Where a robot's forearm meets its elbow, twelve countersunk M4 screws sit in a groove round the joint. Please design what closes that groove: it keeps dust and wash water off the screws, and leaves no hard edge for a hand or for the cloth cover above it.

The groove's floor is Ø92, its edges are Ø95, and it is 12.5 wide. The screw heads lie 0.3 below the floor, their centres 4.5 from one edge, and their countersinks cut into the foot of that edge. Nothing turns or slides here, and the only load is rubbing by the cloth.

A fitter must be able to take it off and put it back by hand, over the Ø95 edge, each time the joint is opened. Water and mild cleaners, 0 to 50 °C. One per robot, 1,000 a year.

A closed rubber ring needs no fastener and stretches over the Ø95 edge by hand. EPDM stands water, cleaners and air for years; no oil reaches this spot.

The bore is 90.5 on a floor of 92, a stretch of 1.7%. That is enough to keep the ring lying tight on the floor, and little enough that it does not creep slack quickly.

It is 13 wide for a 12.5 groove. The stretch draws it in to 12.9, and the two edges squeeze it by the other 0.4, too little to make it spring out. The countersinks are 9.6 across at the floor and reach 0.3 into the near edge, so at each screw the ring has no floor to lie on there, and has to seal against the edge above them. A ring 12.4 wide would slip in freely, but the stretch would draw it in to 12.3, and water that entered the 0.2 gap would get to the heads. The section is 2.25 thick, so once stretched and squeezed it stands about 0.8 proud of the edges and a hand or the cloth meets rubber first. A plain rectangular section has no right or wrong way round, and presses in a simple two-part mould.

The model, in build123d:

```python
"""Elbow seam band."""

import math
from build123d import *

CLOSE_PLAY = 0.02
KEY_PIN = (4, 8)
BAND_THICK, BAND_STRETCH = 1.5, 1.5
SEAL_DEPTH = 1.25


class LARGE_SEAM:
    name, d, ring, band = "Large", 115, 7, 12
    spigot, bore, length = 102, 90, 15.5
    screw, screw_length, screws, screw_at = 4, 10, 12, 11


class ELBOW_SEAM(LARGE_SEAM):
    name, d = "Elbow", 95
    spigot, bore = 82, 70


class SMALL_SEAM:
    name, d, ring, band = "Small", 85, 4, 9
    spigot, bore, length = 75, 65, 10.5
    screw, screw_length, screws, screw_at = 3, 8, 8, 7.5


for seam in (LARGE_SEAM, ELBOW_SEAM, SMALL_SEAM):
    seam.pilot = seam.spigot - CLOSE_PLAY
    seam.gland, seam.slot_floor = seam.pilot + 2 * SEAL_DEPTH, seam.screw_at - KEY_PIN[0] / 2 - 0.5


def chamfered(profile):
    """Corners (diameter, z, chamfer) as plain corners (diameter, z)."""
    corners = []
    for k, (d, z, *cut) in enumerate(profile):
        if not cut:
            corners.append((d, z))
        for other in (profile[k - 1], profile[(k + 1) % len(profile)]) if cut else ():
            share = cut[0] / math.hypot((other[0] - d) / 2, other[1] - z)
            corners.append((d + (other[0] - d) * share, z + (other[1] - z) * share))
    return corners


def turned(profile, mode=Mode.ADD):
    """Revolves a profile of (diameter, z) about z."""
    with BuildSketch(Plane.XZ) as half:
        corners = [(-d / 2, z) for d, z in chamfered(profile)]
        with BuildLine():
            Polyline(*corners, close=True)
        make_face()
    return revolve(half.sketch, Axis.Z, mode=mode)


def ring(d, bore, z0, z1, mode=Mode.ADD):
    return turned([(bore, z0), (d, z0), (d, z1), (bore, z1)], mode)


def plain_ring(d, bore, height):
    with BuildPart() as part:
        ring(d, bore, 0, height)
    return part.part


seam = ELBOW_SEAM

result = plain_ring(seam.d, seam.d - 2 * BAND_THICK - BAND_STRETCH, seam.band + 1)  # 0.5 wider than the groove, to press on both its edges
```
